A small latch rocks on the face of a gear wheel in a switch's trip mechanism. Design the pivot it rocks on. Measure from the wheel's front face.

The wheel is 16 mm thick with an 8 mm hole through it, and only 0.5 mm is free behind it. The latch is 12 mm thick with a 10 mm bore and must run 0.5 mm clear of the wheel. In front of it sits a coiled spring, 10.8 mm inside and 13.2 outside, which needs 6.2 mm of length and mustn't slip off.

The latch rocks 8° and passes 2 kN sideways at its middle, arriving as a knock. It is lightly greased and should outlast the switch. We make 300 a year.

The load sits 6.5 mm off the wheel, so the pin is a stub cantilever. 2 kN x 6.5 mm on the 8 mm seat gives about 260 MPa, and twice that if the knock doubles the load. 42CrMo4, quenched and tempered to yield at 750 MPa or more, takes it; soft-annealed it would bend under the knock, and so would mild steel.

It is turned in one piece. The journal is 9.94 mm, for 0.06 mm of play in the latch. The seat is 8.03 mm, plain and pressed into the wheel, and stops 1 mm short of the back face. The step between them lands on the wheel, so pressing home sets the height.

The journal is 19.5 mm long: 0.5 of gap, 12 of latch and 7 for the spring. A 2 mm head, 16 mm across, keeps the spring on. Nothing on the pin itself holds the latch off the wheel: alone, it could slide back the whole 0.5 mm and rub. A collar turned on the pin would keep the latch from going on, as the head closes the other end. So a steel shim washer, 10 mm inside, 16 outside and 0.5 thick, goes on the journal between latch and wheel. Grease sticks it to the latch, and the latch is held up against the spring while the pin is pressed in. Spring, latch and washer then take 6.2 + 12 + 0.5 = 18.7 mm of the journal's 19.5, so the washer stays on it and isn't caught under the step. Blackening adds no thickness that would upset the fits.

The part in OpenSCAD (millimetres):

```openscad
// Latch pin, along Y. The wheel's front face is at y = 107.5; the seat runs from it toward +Y, the journal and head toward -Y.

$fn = 96;

BULKHEAD_Y = 130;
GEAR_W = 16;
MECHANISM_Y = 40;
MECHANISM_T = 6;
BACK_PLATE_T = 6;
END_PLAY = 0.5;
RUNNING_FIT = 0.06;
DRIVE_FIT = 0.03;
LATCH_T = 12;
LATCH_PIN_D = 10;

MECHANISM_FOOT = BULKHEAD_Y - BACK_PLATE_T;
SHOULDER_YS = [MECHANISM_Y + MECHANISM_T + END_PLAY, MECHANISM_FOOT - END_PLAY];
SPRING_Y = (SHOULDER_YS[0] + SHOULDER_YS[1]) / 2;
GEAR_YS = [SHOULDER_YS[1] - SPRING_Y - GEAR_W, SHOULDER_YS[1] - SPRING_Y];  // the wheel's faces, measured from SPRING_Y (y = 85), the plane of the switch's drive spring
ARM_END = GEAR_YS[0] - END_PLAY;
LATCH_YS = [SPRING_Y + ARM_END - LATCH_T, SPRING_Y + ARM_END];

r = (LATCH_PIN_D - RUNNING_FIT) / 2;
seat = (LATCH_PIN_D + DRIVE_FIT) / 2;
head = LATCH_YS[0] - 7;
face = SPRING_Y + GEAR_YS[0];
back = SPRING_Y + GEAR_YS[1];

// Revolves a profile of (radius, height) about the Y axis.
module turned(profile) {
    rotate([-90, 0, 0])
        rotate_extrude()
            polygon(profile);
}

turned([
    [0, head - 2],
    [r + 3, head - 2],
    [r + 3, head],
    [r, head],
    [r, face],  // a 0.5 mm shim washer sits at this end, between latch and wheel
    [seat - 1, face],
    [seat - 1, back - 1],
    [0, back - 1]
]);
```
